A toy's lit hoop turns on an axle whose two metal sleeves are also the two poles of its supply. This part joins and insulates them. Stations are along the axle from the body's centre.

- Sleeves: 4.0 outside, 3.6 bore, from 11.6 to 55.0 and from -10.2 to -53.6, slipped on from the ends and bonded.
- Loose gear, bore 4.1, from -2.2 to 5.2. A 9 N spring (bore 4.4) pushes it toward +x; a washer, bore 3.7, backs the spring at -9.7. The gear must drive the axle, slip either way at about 0.05 N m, and re-engage each half turn.
- Bearing, bore 4.1, from 6.3 to 8.65; it also stops the axle toward +x, with 0.15 play.
- Potentiometer from 8.8 to 10.9, D-shaped hole 4.0 with its flat at 3.5; it must carry no axle load.
- Hoop hubs grip both ends and take the torque: each has two ribs, 1 thick, centred 55.65 and 58.35 out, with a slot 2.2 high and 3.6 wide through them. The room in the hub ends at 60.8.
- 600 rpm, 100,000 a year.

It has to insulate, so it is plastic; it has to hold torque and spring load without creeping much, so it is nylon with 30% glass. It is moulded lying down, parted along its axis.

The diameter steps so that everything slides on from an end: 4.0 for gear and bearing, 3.76 in the potentiometer, 3.5 under the sleeves. The 3.76 stands 0.12 clear all round in the D-hole, so the sensor only follows the angle. Its flat runs out to the end, or the sensor could not be slid on.

A 7.4 mm flange carries a ridge 0.5 high with 45 degree flanks: two dogs. With 9 N, rising to 10 as the gear lifts, at a mean radius of 2.8 mm and friction of 0.2 to 0.3, they slip at about 0.04 to 0.055 N m. A straight ridge fits again after each half turn.

Both ends are flattened to 2.2 mm tangs for the hubs. Pockets under the sleeves leave walls of about 0.9 mm, which cool evenly and keep the core straight.

The model, in CadQuery:

```python
"""Axle core."""

import math
import cadquery as cq

HUB_RIBS = (55.65, 58.35)
SLEEVE_D = 4
SLEEVE_WALL = 0.2
RIGHT_SLEEVE_X = 11.6
LEFT_SLEEVE_X = -10.2
CORE_D = 4
CORE_END = 60.2
CORE_TANG = 2.2
CORE_POCKET = (15, 53)
CORE_SEAT_D = SLEEVE_D - 2 * SLEEVE_WALL - 0.1
POT_HOLE_D, POT_HOLE_FLAT, POT_PLAY, POT_SEAT_X = 4, 3.5, 0.12, 8.5      # the potentiometer's hole; the core stands clear of it all round, so that it carries no axle load
FLANGE_D = 7.4
FLANGE_X = (5.25, 6.15)
DOG_W = 0.8
DOG_H = 0.5
WASHER_T = 0.5

CLUTCH_X = LEFT_SLEEVE_X + WASHER_T
CORNERS = ((-1, -1), (1, -1), (1, 1), (-1, 1))


def slope(height, degrees):
    return height * math.tan(math.radians(degrees))


def rib(xs, width, z0, z1, draft):
    """A block that spans xs and width at its free end z1 and grows by the draft toward z0."""
    length = abs(xs[1] - xs[0])
    grow = 2 * slope(abs(z1 - z0), draft)
    return (
        cq.Workplane("XY", origin=(sum(xs) / 2, 0, z0))
        .rect(length + grow, width + grow)
        .workplane(offset=z1 - z0)
        .rect(length, width)
        .loft(ruled=True)
    )


def dogs():
    """The clutch's two dogs, as one ridge across the flange."""
    root, tip = FLANGE_X[0], FLANGE_X[0] - DOG_H
    ridge = (
        cq.Workplane("XY")
        .polyline([(root, -DOG_W / 2 - DOG_H), (tip, -DOG_W / 2), (tip, DOG_W / 2), (root, DOG_W / 2 + DOG_H)])
        .close()
        .extrude(FLANGE_D, both=True)
    )
    return ridge.intersect(cq.Workplane("YZ").circle((FLANGE_D - 0.2) / 2).extrude(FLANGE_X[1]))


def make_axle_core():
    stem, journal, pot = CORE_SEAT_D / 2, CORE_D / 2, POT_HOLE_D / 2 - POT_PLAY
    profile = [
        (-CORE_END, 0), (CORE_END, 0), (CORE_END, stem - 0.4), (CORE_END - 0.7, stem),
        (RIGHT_SLEEVE_X, stem), (RIGHT_SLEEVE_X, pot), (POT_SEAT_X, pot), (POT_SEAT_X - 0.3, journal),
        (FLANGE_X[1], journal), (FLANGE_X[1], FLANGE_D / 2), (FLANGE_X[0], FLANGE_D / 2), (FLANGE_X[0], journal),
        (CLUTCH_X + 0.3, journal), (CLUTCH_X, journal - 0.05),
        (CLUTCH_X, stem), (-CORE_END + 0.7, stem), (-CORE_END, stem - 0.4),
    ]
    core = cq.Workplane("XY").polyline(profile).close().revolve(360, (0, 0, 0), (1, 0, 0))
    core = core.union(dogs())
    core = core.cut(rib((POT_SEAT_X, CORE_END + 1), 6, 4, POT_HOLE_FLAT - POT_HOLE_D / 2 - POT_PLAY, 5))      # the flat runs out to the end, so that the potentiometer slides on
    for i, k in CORNERS:
        core = core.cut(rib((i * (HUB_RIBS[0] - 0.6), i * (CORE_END + 1)), 6, 4 * k, k * CORE_TANG / 2, 30))      # the tangs, with ramps that lead the sleeves on
        core = core.cut(rib((i * CORE_POCKET[0], i * CORE_POCKET[1]), 1.7, 2 * k, k * 0.42, 2))      # cored out under the sleeves
    return core


result = make_axle_core()
```
